This removable cover forms the nose, 45° console and roof of an indoor benchtop oven, 2,000 a year. In mm from mid-width, the body's front edge and the bench, it rests on flanged walls, 423 apart inside, at y 0, up the slope from height 218 to 311, and back to the rear panel's face at y 344; screws hold it at x 0 and ±170, height 302, and from below at x ±170, y 12, height 194, in nuts on two tongues spot welded inside the nose, and it lifts 20 past 8 mm screw heads at x ±189.8, then comes forward. From the slope's foot, a flat 420×120 film covers a 108×43 display window at (109, 76), a 9×15 lamp window at (41, 77.75) and 14.2 square keys at x 39, 70, 96, 122 and 148, 33.5 up; boards hang on posts 123×57 round the display and at x 26, 83, 135 and 161 among the keys. A press-in M4 stud at (-154, 105) earths the cover.

One sheet of 1.0 mm DC01 steel, laser cut, folded, spot welded to its two tongues and powder coated, gives nose, console and roof without a joint over the electrics. At 422 mm wide, its lower lip drops between the walls.

The film needs a flat bed. The slope is 132.9 mm long, and bends of 15 mm outside radius leave 132.9 - 2 x 15 x tan 22.5° = 120.5 mm flat for the film's 120.

A 16 mm lip laps the rear panel and takes three screws. Under the nose a 20 mm lip has two 8.5 mm holes, through which the screws above are reached, and two notches 12 mm wide that let it pass the 8 mm screw heads.

The window openings are 0.3 mm larger than the windows on each side. The key openings are 15 mm square and leave 0.4 mm round each key, so that the film can move without rubbing on steel. Holes of 4.2 mm take the boards' press-in posts, and one of 4 mm takes the earth stud.

The part in CadQuery (millimetres):

```python
"""Top cover."""

import math
import cadquery as cq

SIDES = (1, -1)
CLEAR_M4 = 4.5
STUD_M4, STANDOFF_M3 = 4, 4.2
DEPTH, HEIGHT = 345, 312
CASE_T = 1
NOSE_Z = 165
KNEE_Z = 218
NOTCH = 20  # depth of the lip under the nose, and the y at which the screw heads that it passes are seated
NOSE_Y = -CASE_T  # the cover lies over the sides
SLOPE = 45
COVER_W, COVER_R = 422, 15
COVER_LIP = 16
BROW_Y = NOSE_Y + (HEIGHT - KNEE_Z) / math.tan(math.radians(SLOPE))
TONGUE_X, TONGUE_Y, KEY_HOLE = 170, 12, 8.5  # the screws in the nose, and the holes that they are reached through
CONSOLE = cq.Plane((0, NOSE_Y, KNEE_Z), (1, 0, 0), (0, -math.sin(math.radians(SLOPE)), math.cos(math.radians(SLOPE))))
VIEW_X, VIEW_Y = 109, 76
VIEW_W, VIEW_H = 104, 39
VIEW_LAP = 2
LCD_HOLES = (123, 57)
KEY_XS, KEY_Y = (39, 70, 96, 122, 148), 33.5
KEY = 13
KEY_R = 3
KEY_PLAY = 1  # from the key's 13 mm top to the opening's edge; its foot is 14.2 mm square
LAMP_X = 41
LAMP_YS = (81, 74.5)
LAMP_WINDOW, LAMP_WINDOW_Y = (9, 15), sum(LAMP_YS) / 2  # behind the overlay
KEYBOARD_POST_XS = (26, 83, 135, 161)
LINER_X = 162.8
FIBRE = 20
JACKET_X = LINER_X + FIBRE
LEDGE_X = JACKET_X + 7  # the screws whose heads the lower lip passes
LEFT_LANE = -154


def corners(wide, high):
    return [(a * wide / 2, b * high / 2) for a in SIDES for b in SIDES]


def windows(plane, points, wide, high, radius, depth):
    """Cutters for openings with rounded corners."""
    return (
        cq.Workplane(plane)
        .pushPoints(points)
        .rect(wide, high)
        .extrude(depth)
        .edges(cq.selectors.ParallelDirSelector(plane.zDir))
        .fillet(radius)
    )


def pins(plane, points, d, depth):
    """Cutters for round holes."""
    return cq.Workplane(plane).pushPoints(points).circle(d / 2).extrude(depth)


t, r = CASE_T, COVER_R - CASE_T
mitre = t * math.tan(math.radians(SLOPE / 2))

# section of the bent sheet: the outer face, then the inner face back again
outer = [(DEPTH, HEIGHT), (BROW_Y, HEIGHT), (NOSE_Y, KNEE_Z), (NOSE_Y, NOSE_Z)]
inner = [(DEPTH - t, HEIGHT - t), (BROW_Y + mitre, HEIGHT - t), (NOSE_Y + t, KNEE_Z - mitre), (NOSE_Y + t, NOSE_Z + t)]
section = [
    (DEPTH, HEIGHT - COVER_LIP),
    *outer,
    (NOSE_Y + NOTCH, NOSE_Z),
    (NOSE_Y + NOTCH, NOSE_Z + t),
    *inner[::-1],
    (DEPTH - t, HEIGHT - COVER_LIP),
]
cover = cq.Workplane("YZ").polyline(section).close().extrude(COVER_W / 2, both=True)
for inside, outside, bend in zip(inner, outer, (t, r, r, t)):
    cover = cover.edges(cq.selectors.NearestToPointSelector((0, *inside))).fillet(bend)
    cover = cover.edges(cq.selectors.NearestToPointSelector((0, *outside))).fillet(bend + t)

# display, keys and lamps
cover = (
    cover
    .cut(windows(CONSOLE, [(VIEW_X, VIEW_Y)], VIEW_W + 2 * VIEW_LAP + 0.6, VIEW_H + 2 * VIEW_LAP + 0.6, 1, -t))
    .cut(windows(CONSOLE, [(x, KEY_Y) for x in KEY_XS], KEY + 2 * KEY_PLAY, KEY + 2 * KEY_PLAY, KEY_R + KEY_PLAY, -t))
    .cut(windows(CONSOLE, [(LAMP_X, LAMP_WINDOW_Y)], LAMP_WINDOW[0] + 0.6, LAMP_WINDOW[1] + 0.6, 1, -t))
)

# notches in the lower lip, which pass the 8 mm screw heads
nose = cq.Plane((0, 0, NOSE_Z), (1, 0, 0), (0, 0, 1))
cover = cover.cut(windows(nose, [(s * LEDGE_X, NOTCH) for s in SIDES], 12, 9, 1, t))

# fasteners
standoffs = [(VIEW_X + x, VIEW_Y + y) for x, y in corners(*LCD_HOLES)] + [(x, KEY_Y) for x in KEYBOARD_POST_XS]
rear = cq.Plane((0, DEPTH, 0), (1, 0, 0), (0, -1, 0))
cover = (
    cover
    .cut(pins(CONSOLE, standoffs, STANDOFF_M3, -t))
    .cut(pins(CONSOLE, [(LEFT_LANE, 105)], STUD_M4, -t))
    .cut(pins(rear, [(k * TONGUE_X, HEIGHT - 10) for k in (1, 0, -1)], CLEAR_M4, t))
    .cut(pins(nose, [(s * TONGUE_X, TONGUE_Y) for s in SIDES], KEY_HOLE, t))
)

result = cover
```
